Wind drives this chime through two flat pieces, each hung at the lower end of a pendulum cord. Both are the same part, so 100,000 a year are needed.

Datum: the point where the cord enters the top edge.
- The 1.6 mm cord carries the piece on a 3.5 mm stopper knot, which must not show from the front or stand proud of the back.
- Wind face: at least 45 cm². Mass: 22 g at most, so that a 2.5 m/s breeze swings it.
- The other catcher's cord is 46 mm to the side and 17 mm behind. Face-on, the two must pass with at least 7 mm between them.
- A disc on the other cord has its edge 34 mm from this cord's axis, and can stand at any height down to 52 mm below the datum. The piece must clear it at any turn.
- Height: 110 mm at most.
- It must survive a 20 N pull, sun and some rain, and look warm and natural.

An oval of 94 × 66 mm gives 49 cm² of face. At its widest it reaches about 33.1 mm from the cord's axis, so at rest it clears the neighbouring disc by just under 1 mm at any turn.

Pine 8 mm thick weighs about 19 g and leaves 9 mm between the two catchers face-on. The thickness also has to hide the knot. A 5 mm pocket, 6 mm deep, is cut in the back 12 mm below the top edge, leaving 2 mm of wood in front. A 2.2 mm hole runs down to it from the edge, midway in the thickness, with 2.9 mm of wood on each side. The knot lies wholly below the back face.

A 20 N pull presses the knot on about 6 mm² round the hole, 3.4 MPa. The grain runs along the height, so the wood takes this end-on, where it is strongest.

The outline and pocket are routed from planed board, and the edge hole is drilled in a jig. The edges are eased by 1 mm and the whole is varnished against rain.

The part in CadQuery (millimetres):

```python
"""Catcher. Lies on its face, back up, with the cord's end toward +x.

Origin in the middle of the front face; the brief's datum, where the cord enters, is at (47, 0, 4).
"""

import cadquery as cq

CORD_HOLE_D = 2.2  # clears the 1.6 mm cord
CATCHER_H, CATCHER_W, CATCHER_T, CATCHER_EDGE_R = 94, 66, 8, 1
POCKET_D, POCKET_DEPTH, POCKET_DOWN = 5, 6, 12  # holds the knot, in the back

catcher = (
    cq.Workplane("XY")
    .ellipse(CATCHER_H / 2, CATCHER_W / 2)
    .extrude(CATCHER_T)
    .faces("|Z")
    .edges()
    .fillet(CATCHER_EDGE_R)
    .faces(">Z")
    .workplane(origin=(CATCHER_H / 2 - POCKET_DOWN, 0, CATCHER_T))
    .hole(POCKET_D, POCKET_DEPTH)
)

cord_hole = (
    cq.Workplane("YZ", origin=(CATCHER_H / 2, 0, CATCHER_T / 2))
    .circle(CORD_HOLE_D / 2)
    .extrude(-POCKET_DOWN)
)

result = catcher.cut(cord_hole)
```
